The roof of a 1.6 kg quadcopter's fuselage keeps rain off its electronics, hangs the camera gimbal and takes 160 N when a recovery parachute opens. From the rotors' centre and the feet, it meets a lower shell at height 60 (±41.5 wide, tail at −63) and a metal deck at 59.5 with 2.5 mm holes at x ±36, y −18, 37 and 72; already fitted arms, 21 wide and 16 high about height 68.3, leave from (±22, 86) turned 20.6° forward and from (±20, −34) turned 35° back. Four gimbal dampers end at height 80.2, at x ±17, y 127 and 149; the parachute stands at y 81 on two M3 screws 30 apart, with its lead passing midway between them, an antenna's lead passes at y −22, a 6 mm beacon at y −47, a vent 50 wide and up to 74 high closes the tail, and 9 mm cameras look up at (±24, 14) and ahead at x ±16, height 70. Blades pass above 125; yearly need 3,000.

Low weight, toughness and many openings call for a moulding: PC-ABS with a 1.4 mm skin, curved from the rim at 60 to a flat top at 88. The arms are already in place when the shell comes down, so their four notches run out to the rim. That also lets the part leave its mould straight; only the forward cameras' holes need a slide. But the notches leave a slit round each arm, some 0.6 mm at its sides and 1.2 mm above it, and the arms climb outward, so rain runs down them and in toward the electronics. So once the shell is screwed down, each slit is filled with neutral-cure silicone, all round the arm and also beneath it, where the lower shell's rim lies 0.3 mm away. It is an alkoxy grade, because the oxime ones can crack PC-ABS. Whoever takes the roof off has to cut the four seals and make them afresh.

Six posts, 4.2 mm across, reach the deck and take screws from below. The parachute stands 9 mm ahead of the front pair, so those two take more than its whole pull: 160 × 44 / 35 / 2, or about 100 N each. Under the parachute the roof is thickened to 2.4 mm over some 46 × 24 mm, so that the two screw heads don't pull through the thin skin. The roof's bending and the screws' grip in that jerk have to be tested.

Four more posts hang down to height 80.2 and carry the dampers. The nose reaches forward to y 168, over the gimbal, which it shields from rain.

The part in CadQuery (millimetres):

```python
"""Upper shell."""

import math
import cadquery as cq

BOTH = (1, -1)
SKIN, RIM = 1.4, 60
BACK = [(RIM, 41.5, -63, 168), (73, 40, -61.5, 166), (83, 35, -55, 160), (88, 27, -46, 153)]
TOP = BACK[-1][0]
SHELL_SCREWS = [(sx * 36, y) for sx in BOTH for y in (-18, 37, 72)]
DECK_Z = 57
DECK_T = 2.5
DECK_TOP = DECK_Z + DECK_T
ROTOR_X = 180
ROTOR_Y = 146
ARMS = {"front": (169, 20.6, 130), "rear": (195, -35, 114)}  # length, sweep, height of the motor's seat
ARM_ROOT_Z = 68.3
BEACON_Y, BEACON_D = -47, 6
DOME_Y = -22
CHUTE_Y = 81
CHUTE_PITCH = 30
CHUTE_SEAT = 2.4
VENT_W, VENT_TOP = 50, 74
TOP_EYES = [(sx * 24, 14) for sx in BOTH]
NOSE_EYES = [(sx * 16, 70) for sx in BOTH]
EYE_D = 9
GIMBAL_AT = (0, 138, 28)
GIMBAL_T = 2
PANCAKE_H = 9
PAN_Z = 38
DAMPING_Z, DAMPING_T = PAN_Z + GIMBAL_T + PANCAKE_H, 1.2
DAMPERS, DAMPER_LIP = [(sx * 17, sy * 11) for sx in BOTH for sy in BOTH], 2


def level(z):
    return cq.Workplane("XY", origin=(0, 0, z))


def holes(plane, points, d, depth):
    """Round cutters that run from the plane along its normal, or against it if depth is negative."""
    return plane.pushPoints(points).circle(d / 2).extrude(depth)


def pegs(plane, points, d, height, taper):
    """Round bosses that stand on the points, d across at the foot, drafted by taper degrees."""
    peg = cq.Solid.makeCone(d / 2, d / 2 - height * math.tan(math.radians(taper)), height)
    return plane.pushPoints(points).eachpoint(lambda loc: peg.moved(loc), True)


def mirrored(half):
    """The closed outline's points, from those of its right half."""
    return half + [(-u, v) for u, v in half[::-1]]


def tapered(plane, size, radius, height, shrink):
    """A rounded rectangle on the plane, lofted to one that is smaller by shrink all round."""
    foot = cq.Sketch().rect(*size).vertices().fillet(radius)
    top = (
        cq.Sketch()
        .rect(size[0] - 2 * shrink, size[1] - 2 * shrink)
        .vertices()
        .fillet(max(radius - shrink, 0.4))
    )
    return cq.Workplane(plane).placeSketch(foot, top.moved(cq.Location(cq.Vector(0, 0, height)))).loft()


def hull(rows, inset, nose):
    """A smooth body through plan outlines (z, half width, tail, nose); nose cuts the front corners."""
    outlines = []
    for z, half, y0, y1 in rows:
        w, a, b = half - inset, y0 + inset, y1 - inset
        points = mirrored([(w, a), (w, b - 1.7 * nose), (w - nose, b)])
        outline = cq.Wire.makePolygon([cq.Vector(x, y, z) for x, y in points], close=True)
        outlines.append(outline.fillet2D(9.5 - inset, outline.Vertices()))
    return cq.Workplane(obj=cq.Solid.makeLoft(outlines))


def arm_place(kind, side):
    """An arm runs along its own x, from its root to the motor."""
    length, sweep, _ = ARMS[kind]
    pod = cq.Vector(side * ROTOR_X, math.copysign(ROTOR_Y, sweep), 0)
    turn = sweep if side > 0 else 180 - sweep
    return cq.Location(pod, cq.Vector(0, 0, 1), turn) * cq.Location(cq.Vector(-length, 0, 0))


def back_body(inset):
    rows = [(z - inset * share, half, y0, y1) for (z, half, y0, y1), share in zip(BACK, (0, 0.2, 0.6, 1))]
    return hull(rows, inset, 13)


DAMPER_AT = [(x, GIMBAL_AT[1] + y) for x, y in DAMPERS]
DAMPER_TOP = GIMBAL_AT[2] + DAMPING_Z + DAMPING_T + DAMPER_LIP
CHUTE_SCREWS = [(s * CHUTE_PITCH / 2, CHUTE_Y) for s in BOTH]

core = back_body(SKIN / 2)
shell = (
    back_body(0)
    .cut(back_body(SKIN))
    .union(core.intersect(pegs(level(DECK_TOP), SHELL_SCREWS, 4.2, 30, -0.55)))
    .union(core.intersect(pegs(level(DAMPER_TOP), DAMPER_AT, 4.6, 10, -1)))
    .union(pegs(level(DECK_TOP), SHELL_SCREWS, 4.2, RIM - DECK_TOP, -0.55))
)

# takes the parachute's pull
seat_plane = cq.Plane(origin=(0, CHUTE_Y, TOP - 1), xDir=(1, 0, 0), normal=(0, 0, -1))
shell = shell.union(tapered(seat_plane, (CHUTE_PITCH + 16, 24), 6, CHUTE_SEAT - 1, 1.4))

# Where the arms and the vent pass the upper shell's rim. Silicone fills the slits round the arms once the shell is screwed down.
arm_half = [(11.3, RIM - 10), (10.9, ARM_ROOT_Z + 4), (9.6, ARM_ROOT_Z + 7.8), (5, ARM_ROOT_Z + 9.2)]
notch = cq.Workplane("YZ").polyline(mirrored(arm_half)).close().extrude(45)
for kind in ARMS:
    for side in BOTH:
        shell = shell.cut(cq.Workplane(obj=notch.val().moved(arm_place(kind, side))))

vent_half = [(VENT_W / 2 + 0.5, RIM - 10), (VENT_W / 2 + 0.1, VENT_TOP + 0.1)]
vent = cq.Workplane("XZ", origin=(0, -57, 0)).polyline(mirrored(vent_half)).close().extrude(80 - 57)

shell = (
    shell.cut(vent)
    .cut(holes(level(DECK_TOP), SHELL_SCREWS, 1.8, 10))
    .cut(holes(level(DAMPER_TOP), DAMPER_AT, 1.8, 5.2))
    .cut(holes(level(TOP), CHUTE_SCREWS, 3.4, -CHUTE_SEAT))
    .cut(holes(level(TOP), [(0, DOME_Y), (0, CHUTE_Y)], 6, -CHUTE_SEAT))
    .cut(holes(level(TOP + 1), TOP_EYES, EYE_D + 0.1, -9))
    .cut(holes(level(TOP + 1), [(0, BEACON_Y)], BEACON_D + 0.1, -6))
    .cut(holes(cq.Workplane("XZ", origin=(0, 170, 0)), NOSE_EYES, EYE_D + 0.1, 10))
)

result = shell
```
